This small block carries a gripper's changeable fingertip and joins three links. Datum: pin D, with X away from the work, Z toward the tip and Y along the pins. All pins are 5 mm.

- D (0, 0) and C (11.3, −4.1): you turn on these pins, each held in a fork 18.5 mm wide.
- E (20.7, −7.5): you hold the pin. A strut's eye, 7.6 wide and 10.5 across, turns on it. Pin and part must pass between cheeks 18.5 mm apart here.
- The strut's 5 mm rod leaves E on the base side, at 36 to 119° from line E–D. At 36° an 11 mm hexagon follows 16.5 mm along it.
- Fingertip: flat back at X −0.4, from Z 5.7, where its edge is broken by 0.4 mm, to Z 15.05, where a rib 5 mm thick starts behind it; M3 threads at Y ±5, Z 10.2; a 3 mm dowel at Z 12.2, standing 3.2 mm out.

Loads: 160 N pinch at Z 30, or 160 N sideways there; in a crash, 1,050 N pull at E and 770 N push at C. Splash. 1,200 a year.

Three pins in a row and a plate at right angles give an L: an 11 mm high arm along D–C–E and a 5 mm thick tongue up to Z 15 behind the fingertip. It is 17.4 mm wide, which leaves room in the forks for bush flanges.

An 8 mm slot at E takes the strut's eye. Its floor falls away at 33° to the line, just outside the rod's nearest 36°, and a shallow scallop underneath clears the hexagon. Pin C lies open to the slot between its two bushes.

The pin at E sits in 1.2 mm recesses, so its head is flush and its tail stands out only 0.4 mm. Each cheek then bears over 3.2 mm: 525 / (5 × 3.2) = 33 MPa. The pinch bends the tongue hardest at its screw holes, with 160 × 20 N mm on 26 mm³, or about 120 MPa. Sideways, the same moment meets 91 mm³, or 35 MPa. All suit 7075-T6.

It is milled, with all three pin holes in one set-up because their spacing keeps the pads parallel. Fingertip screws enter from the back.

CAD program (CadQuery, mm):

```python
"""Carrier. The origin is pin D; here Y runs toward the tip and Z along the pins."""

from math import cos, radians, sin
import cadquery as cq

EASY = 0.05
GAP = 0.1  # added to the bush's length for the depth of C's seats, and to the hole round its pin
EDGE, FINE_EDGE = 0.4, 0.3  # broken edges and lead-ins
BLEND = 1
LOCATOR_D = 3
CARRIER_ANGLE = -20
D_TO_C = 12
D_TO_E = 22
EYE = 5.5
PIN_D = 5
PIN_HEAD_H = 1.2
PIN_SINK_D = 7.7
BUSH_D = 6
BUSH_L = 4
CARRIER_Y = 8.7
WINDOW_R = 1.6
TONGUE_X, TONGUE_T, TONGUE_Z, TONGUE_R = -0.4, 5, 15, 3.2
FORK_W, FORK_DEPTH = 8, 5.9
FORK_RELIEF, FORK_FROM_C = 57, 1.8  # the floor falls away beside the strut's rod at its nearest, 36 degrees from line E-D
SCALLOP_R, SCALLOP_AT, SCALLOP_DEPTH = 25, 7.5, 1.8  # in the carrier's underside, for the strut's hexagon at that angle
TIP_SCREW_Y, TIP_SCREW_Z, TIP_SINK = 5, 10.2, 3.1
TIP_DOWEL_Z, TIP_DOWEL_IN = 12.2, 3.2
SCREWS = {2: (0.4, 2.2, 3.8, 1.5), 3: (0.5, 3.4, 5.5, 2.5), 4: (0.7, 4.5, 7, 3), 6: (1, 6.6, 10, 5)}


def polar(length, angle):
    return cq.Vector(length * cos(radians(angle)), length * sin(radians(angle)), 0)


def nearest(x, y, z=0):
    return cq.selectors.NearestToPointSelector((x, y, z))


def pin_hole(x, y, *steps):
    """The upper half of a hole through the carrier, turned from steps of (radius, depth)."""
    profile = [(0, CARRIER_Y), *[(r, CARRIER_Y - depth) for r, depth in steps], (0, 0)]
    return cq.Workplane("XZ").polyline(profile).close().revolve(360, (0, 0, 0), (0, 1, 0)).translate((x, y, 0))


def fork():
    """The slot for the strut's eye; its floor falls away past pin C, so that the strut's rod and hexagon swing clear at every angle."""
    wall, relief = D_TO_E - D_TO_C - FORK_DEPTH, radians(FORK_RELIEF)
    corner = cq.Vector(D_TO_C + wall, (wall * cos(relief) - FORK_FROM_C) / sin(relief), 0)
    out = corner + polar(14, -90 - FORK_RELIEF)
    far = D_TO_E + 2 * EYE
    return (
        cq.Workplane("XY", origin=(0, 0, -FORK_W / 2))
        .polyline([(corner.x, 2 * EYE), (corner.x, corner.y), (out.x, out.y), (far, out.y), (far, 2 * EYE)])
        .close()
        .extrude(FORK_W)
        .edges(nearest(corner.x, corner.y))
        .fillet(BLEND)
        .moveTo(SCALLOP_AT, SCALLOP_DEPTH - EYE - SCALLOP_R)
        .circle(SCALLOP_R)
        .extrude(FORK_W)
        .rotate((0, 0, 0), (0, 0, 1), CARRIER_ANGLE)
    )


back = TONGUE_X + TONGUE_T
c, e = polar(D_TO_C, CARRIER_ANGLE), polar(D_TO_E, CARRIER_ANGLE)

carrier = (
    cq.Workplane("XY", origin=(0, 0, -CARRIER_Y))
    .moveTo(e.x / 2, e.y / 2)
    .slot2D(D_TO_E + 2 * EYE, 2 * EYE, CARRIER_ANGLE)
    .extrude(2 * CARRIER_Y)
    .moveTo(TONGUE_X, 0)
    .rect(TONGUE_T, TONGUE_Z, centered=False)
    .extrude(2 * CARRIER_Y)
    .edges(nearest(back, EYE - 1))
    .fillet(TONGUE_R)
    .moveTo(-2 * EYE, EYE - 1)
    .rect(TONGUE_X + 2 * EYE, EYE + 1, centered=False)
    .cutBlind(2 * CARRIER_Y)
    .edges(nearest(TONGUE_X, EYE - 1))
    .fillet(WINDOW_R)  # the cutter's radius ends 6.1 above pin D, level with the fingertip's broken edge
    .faces("<Z or >Z")
    .edges()
    .chamfer(EDGE)
    .cut(fork())
)

bush_r, pin_r = BUSH_D / 2, PIN_D / 2
holes = [
    pin_hole(0, 0, (bush_r + EDGE, 0), (bush_r, EDGE), (bush_r, CARRIER_Y)),
    # between its bushes, pin C lies open to the fork
    pin_hole(
        c.x, c.y,
        (bush_r + EDGE, 0), (bush_r, EDGE), (bush_r, BUSH_L + GAP),
        (pin_r + GAP / 2, BUSH_L + GAP), (pin_r + GAP / 2, CARRIER_Y),
    ),
    pin_hole(
        e.x, e.y,
        (PIN_SINK_D / 2, 0), (PIN_SINK_D / 2, PIN_HEAD_H),
        (pin_r + FINE_EDGE, PIN_HEAD_H), (pin_r, PIN_HEAD_H + FINE_EDGE), (pin_r, CARRIER_Y),
    ),
]
for hole in holes:
    carrier = carrier.cut(hole).cut(hole.mirror("XY"))

carrier = (
    carrier.copyWorkplane(cq.Workplane("YZ", origin=(back, 0, 0)))
    .pushPoints([(TIP_SCREW_Z, TIP_SCREW_Y), (TIP_SCREW_Z, -TIP_SCREW_Y)])
    .cboreHole(SCREWS[3][1], SCREWS[3][2] + 0.5, TIP_SINK)
    .copyWorkplane(cq.Workplane("YZ", origin=(TONGUE_X, 0, 0)))
    .moveTo(TIP_DOWEL_Z, 0)
    .circle((LOCATOR_D + EASY) / 2)
    .cutBlind(TIP_DOWEL_IN + 0.6)
    .edges(nearest(TONGUE_X, TIP_DOWEL_Z))
    .chamfer(EDGE)
)

result = carrier
```
